Two of these hold each of a robot car's four gear motors under its floor, one on either side of the 18.8 mm thick gearbox. Heights are from the axle, which runs 33.5 mm above the ground. The floor plate lies from 11.55 to 14.05 mm, with openings for the brackets 12.3 mm long and 2.8 mm wide; those at the car's sides are open notches 3.55 mm deep. The gearbox has two M3 through-holes at heights ±8.75 mm, midway along the opening, and should be drawn up against the floor.

When the laden car turns on the spot, the overhung wheel pulls an inner bracket down with about 19 N. On the outer side the wheel's rim turns 5.9 mm from the gearbox, and a screw head 2.4 mm high has to fit between. Keep 15 mm clear of the ground. We need 8,000 a year.

I make it a T that hangs in the floor: a head 16 mm wide and 5.5 mm high rests on top, and a 12 mm stem drops through the opening. No fastener is needed at the floor, and one shape serves both sides of the gearbox.

Laser-cut acrylic, 2.5 mm thick, fits the opening and leaves 1 mm between the outer screw head and the rim. The stem ends 13.5 mm below the axle, so 20 mm above the ground.

The fixing holes are upright slots, 3.2 × 4 mm, which give the 3 mm screws 0.5 mm either way to push the gearbox up against the floor before tightening. Beside a slot 8.8 × 2.5 mm of stem remains, and 19 N makes 0.9 MPa there. The corners at the top and bottom have a 2 mm radius. The inner corners under the head are sharp, and a crack from abuse would start there.

The model, in CadQuery:

```python
"""Motor bracket. A T whose head lies on the base; its origin is level with the axle. Drawn flat: heights run along Y, the thickness along Z."""

import cadquery as cq

TYRE_D = 67
SHEET = 2.5
SCREW_HOLE = 3.2
STEM_W, STEM_END, FIX_SLOT = 12, 13.5, 4  # the slots let the motor be set against the base
HEAD_W, HEAD_H, BRACKET_R = 16, 5.5, 2
CASE_H = 23.1
FIX_PITCH = 17.5
AXLE_Z = TYRE_D / 2
BASE_Z = AXLE_Z + CASE_H / 2
DECK_Z = BASE_Z + SHEET

bracket = (
    cq.Workplane("XY")
    .moveTo(0, DECK_Z - AXLE_Z)
    .rect(HEAD_W, HEAD_H, centered=(True, False))
    .extrude(SHEET)
    .moveTo(0, -STEM_END)
    .rect(STEM_W, DECK_Z - AXLE_Z + STEM_END, centered=(True, False))
    .extrude(SHEET)
    .edges("|Z and (<Y or >Y)")
    .fillet(BRACKET_R)
    .pushPoints([(0, -FIX_PITCH / 2), (0, FIX_PITCH / 2)])
    .slot2D(FIX_SLOT, SCREW_HOLE, 90)
    .extrude(SHEET, combine="cut")
)

result = bracket
```
